This part carries the screw bearings of an electric cylinder and joins its barrel to the drive housing. Heights z run forward from the housing's front face, on the screw's axis.

- Bearings: two, 15 x 35 x 11, from z = 5 to 27. Inner rings are 22 across and turn.
- Retainer: 54.9 across, clamps the outer rings from the front with six M4 x 16 screws on a 44 circle, through 6 mm of steel.
- Barrel: 75 square, rear end at z = 32, seat 64 across and 7.5 deep, four M8 threads 22 deep on a 56.5 square. Dust must stay out.
- Housing plate: 50 bore; four M6 screws on a 62 x 26 grid, reaching 10.5 in; a 5 mm dowel 31 above the axis, reaching 6.5 in.
- Moving screw heads sweep a 57 circle down to z = 37.
- Thrust: 3,790 N peak, both ways.
- 500 a year.

Thrust comes both ways through the bearings, and barrel, bearings and housing must share one axis. I mill the block from 6061-T6, then turn the front spigot and the 35 mm bearing bore in one chucking. Black anodising protects it.

- The body is 75 square, like the barrel, and 32 long.
- A shoulder with a 29 bore backs the outer rings and clears the inner ones. With the rear pilot it is 7.5 mm thick, so 3,790 N shears it at only 3,790 / (π x 35 x 7.5) = 4.6 MPa.
- The bearing bore stops at z = 26.4. The rings stand 0.6 proud, so the retainer clamps them before it touches the block.
- The spigot is 63.96 across and 7 long, with a groove for a 60 x 2 O-ring.
- The last 2 mm inside opens to 58, which clears the moving screw heads.
- Four M8 x 40 screws go in from the rear. Their heads sink 8.5 mm, below the housing plate.
- A 49.96 pilot centres the plate.

The part in CadQuery (millimetres):

```python
"""Bearing block."""

import math
import cadquery as cq

LEAD_IN = 0.5  # chamfer on bores, pilots and shaft ends
SLIP = 0.04  # play of a pilot, off the shaft
TAP_DRILL = {4: 3.3, 5: 4.2, 6: 5, 8: 6.8, 10: 8.5}
CLEAR = {4: 4.5, 5: 5.5, 6: 6.6, 8: 9}
COUNTERBORE = {6: 11, 8: 14}
CHIP_ROOM = 4  # blind tapped holes are drilled this much deeper than their thread
DOWEL_D = 5
DOWEL_SEAT = 6.5
DOWEL_TIGHT = 4.98
SQUARE = 75
TIE_SQUARE = 56.5
TIE_SCREW = 8
SEAT_D = 64
SPIGOT_D, SPIGOT_L = SEAT_D - SLIP, 7
GLAND_AT, GLAND_W, GLAND_ROOT = 2.2, 2.65, 60.8
BLOCK_L, CORNER_R = 32, 6
TIE_SCREW_SINK = 8.5
PILOT_D, PILOT_L = 50, 2.5  # into the motor plate
BEARING_OD = 35
BEARING_W = 11
SHOULDER_L, SHOULDER_BORE = 5, 29
RETAINER_AT = SHOULDER_L + 2 * BEARING_W
RETAINER_GAP = 0.6  # the outer rings stand proud, so that even a pair 0.5 narrow is clamped
RETAINER_FLOOR = RETAINER_AT - RETAINER_GAP
RETAINER_D = 55
HEAD_ROOM_D, HEAD_ROOM_L = 58, 2  # the ball nut's screw heads dip in here while the buffer is crushed
RETAINER_PCD = 44
RETAINER_SCREW = 4
RETAINER_SCREWS = 6
RETAINER_TAP = 12
PLATE_SCREW = 6
PLATE_SCREW_TAP = 14
PLATE_SCREW_GRID, CLOCK_AT = (62, 26), 31


def grid(width, height, middle=0):
    return [(i * width / 2, middle + j * height / 2) for i, j in ((1, 1), (-1, 1), (-1, -1), (1, -1))]


def circle(pcd, angles):
    return [(pcd / 2 * math.cos(math.radians(a)), pcd / 2 * math.sin(math.radians(a))) for a in angles]


def evenly(count, first=0):
    return [first + 360 * k / count for k in range(count)]


TIE_HOLES = grid(TIE_SQUARE, TIE_SQUARE)
PLATE_HOLES = grid(*PLATE_SCREW_GRID)
CLOCK_DOWEL = (0, CLOCK_AT)
RETAINER_HOLES = circle(RETAINER_PCD, evenly(RETAINER_SCREWS))


def turned(points):
    """A turned shape, through points (diameter, z)."""
    return cq.Workplane("XZ").polyline([(d / 2, z) for d, z in points]).close().revolve(360, (0, 0, 0), (0, 1, 0))


def to_axis(points):
    """The turned shape between a profile and the axis."""
    return turned([(0, points[0][1]), *points, (0, points[-1][1])])


def drilled(d, depth, drill, drill_depth):
    """A blind hole down from the origin, with the drill's point below its wider part."""
    return turned([(0, 0), (d, 0), (d, -depth), (drill, -depth), (drill, -drill_depth), (0, -drill_depth - 0.3 * drill)])


def tapped(d, depth):
    return drilled(d, depth, TAP_DRILL[d], depth + CHIP_ROOM)


def dowel_seat(d):
    return drilled(d, DOWEL_SEAT, DOWEL_D - 0.2, DOWEL_SEAT + 1)


def cut_on_top(body, hole, places, z):
    for x, y in places:
        body = body.cut(hole.translate((x, y, z)))
    return body


def cut_from_below(body, hole, places, z):
    return cut_on_top(body, hole.rotate((0, 0, 0), (1, 0, 0), 180), places, z)


def spigot(shoulder, way):
    """The profile of a barrel spigot with its O-ring groove, from the shoulder out."""
    steps = [(SPIGOT_D, 0), (SPIGOT_D, GLAND_AT), (GLAND_ROOT, GLAND_AT), (GLAND_ROOT, GLAND_AT + GLAND_W), (SPIGOT_D, GLAND_AT + GLAND_W),
             (SPIGOT_D, SPIGOT_L - LEAD_IN), (SPIGOT_D - 2 * LEAD_IN, SPIGOT_L)]
    return [(d, shoulder + way * z) for d, z in steps]


BLOCK_END = BLOCK_L + SPIGOT_L
BLOCK_INSIDE = [(SHOULDER_BORE, -PILOT_L), (SHOULDER_BORE, SHOULDER_L), (BEARING_OD, SHOULDER_L), (BEARING_OD, RETAINER_FLOOR - LEAD_IN),
                (BEARING_OD + 2 * LEAD_IN, RETAINER_FLOOR), (RETAINER_D, RETAINER_FLOOR), (RETAINER_D, BLOCK_END - HEAD_ROOM_L - LEAD_IN),
                (RETAINER_D + 2 * LEAD_IN, BLOCK_END - HEAD_ROOM_L), (HEAD_ROOM_D, BLOCK_END - HEAD_ROOM_L), (HEAD_ROOM_D, BLOCK_END)]

block = (
    cq.Workplane("XY")
    .box(SQUARE, SQUARE, BLOCK_L, centered=(True, True, False))
    .edges("|Z")
    .fillet(CORNER_R)
    .union(to_axis(spigot(BLOCK_L, 1)))
    .union(to_axis([(PILOT_D - SLIP - 2 * LEAD_IN, -PILOT_L), (PILOT_D - SLIP, LEAD_IN - PILOT_L), (PILOT_D - SLIP, 0)]))
    .cut(to_axis(BLOCK_INSIDE))
    .copyWorkplane(cq.Workplane("XY").transformed(rotate=(180, 0, 0)))
    .pushPoints(TIE_HOLES)
    .cboreHole(CLEAR[TIE_SCREW], COUNTERBORE[TIE_SCREW], TIE_SCREW_SINK)
)
block = cut_from_below(block, tapped(PLATE_SCREW, PLATE_SCREW_TAP), PLATE_HOLES, 0)
block = cut_from_below(block, dowel_seat(DOWEL_TIGHT), [CLOCK_DOWEL], 0)
block = cut_on_top(block, tapped(RETAINER_SCREW, RETAINER_TAP), RETAINER_HOLES, RETAINER_FLOOR)

result = block
```
